Our bomb disposal robot carries a recoilless firing tool beside its forearm. Design the piece that holds the tool's cradle.

The cradle is 108 mm high and slides in from the side. It has one hole in its top and one in its bottom for hand-tightened M6 screws, on a line 60 mm out from the mounting face.

That face is flat, 100 mm long and 120 mm high. From its centre, with x along the barrel and y up, two M8 bolts come through at (−28.6, 29.7) and (21.0, 23.6) mm.

Tool and cradle weigh 5 kg; allow 3 g of shock when the robot drops off a kerb. It must hold up outdoors, and operators wear gloves. We build 25 a year.

A cradle that slides in sideways and is pinned from above and below calls for a channel. I fold one from 6 mm 5052-H32 sheet, laser cut; this alloy bends well and resists weather, and 25 a year don't justify a tool.

The channel is 122 mm high outside, which leaves 110 mm between the flanges and gives the cradle 2 mm of play. At the mounting face's own 120 mm there would be exactly 108 mm, and the cradle wouldn't slide in. Setting the flanges open frees only their edges, and half a degree of error in a bend moves an edge by 0.7 mm, so two bends can close the mouth by 1.4 mm. That still leaves 108.6 mm, and the drawing allows no place under 108.3 mm. The channel stands 1 mm over the mounting face at top and bottom, which does no harm. It is 110 mm long. The flanges reach 90 mm from the mounting face, so the M6 threads at 60 mm have 30 mm of metal beyond them. The 6 mm sheet gives the thumb screws six turns of thread without an insert.

Strength is ample. If one flange takes the whole shock, 5 × 9.81 × 3 = 147 N at 57 mm from the web's middle bends a 110 × 6 mm section to about 13 MPa.

Two 9 mm holes take the M8 bolts. The inner bend radius is 8 mm, so the bends fill the channel's corners up to 14 mm from the mounting face. The cradle's back must stay at least that far out, which also clears the bolts' heads: they reach 11.3 mm. The flanges' free corners are rounded to 6 mm for gloved hands.

CAD program (CadQuery, mm):

```python
"""Tool holder. It takes a tool's own cradle, 108 mm high, in which the barrel is clamped; the thumb screws enter the cradle's holes."""

import cadquery as cq

CLEAR = {3: 3.4, 4: 4.5, 5: 5.5, 6: 6.6, 8: 9, 10: 11}
LEG = 32
PLATE_T = 6
TOOL_Y = -95
TOOL_BOLTS = (-150, -100)
TOOL_Z = 1.5 * LEG
HOLDER = (110, 122, 90)  # 110 between the flanges, and after bending no place under 108.3
HOLDER_X = -118
HOLDER_Z = 22
HOLDER_TILT = 7

HOLDER_FRAME = cq.Plane(
    origin=(HOLDER_X, TOOL_Y - LEG / 2 - PLATE_T, HOLDER_Z), xDir=(1, 0, 0), normal=(0, -1, 0)
).rotated((0, 0, HOLDER_TILT))
HOLDER_BOLTS = [HOLDER_FRAME.toLocalCoords(cq.Vector(x, 0, TOOL_Z)).toTuple()[:2] for x in TOOL_BOLTS]

length, height, depth = HOLDER
inside = (
    cq.Workplane("XY", origin=(0, 0, PLATE_T))
    .box(length, height - 2 * PLATE_T, depth - PLATE_T, centered=(True, True, False))
    .edges("|X and <Z")
    .fillet(8)
)
holder = (
    cq.Workplane("XY")
    .box(length, height, depth, centered=(True, True, False))
    .edges("|X and <Z")
    .fillet(8 + PLATE_T)
    .cut(inside)
    .edges("|Y and >Z")
    .fillet(6)
)
holder = holder.cut(
    cq.Workplane("XY").pushPoints(HOLDER_BOLTS).circle(CLEAR[8] / 2).extrude(depth, both=True)
)
holder = holder.cut(
    cq.Workplane("XZ").center(0, depth - 30).circle(6 / 2).extrude(height, both=True)
)

result = holder
```
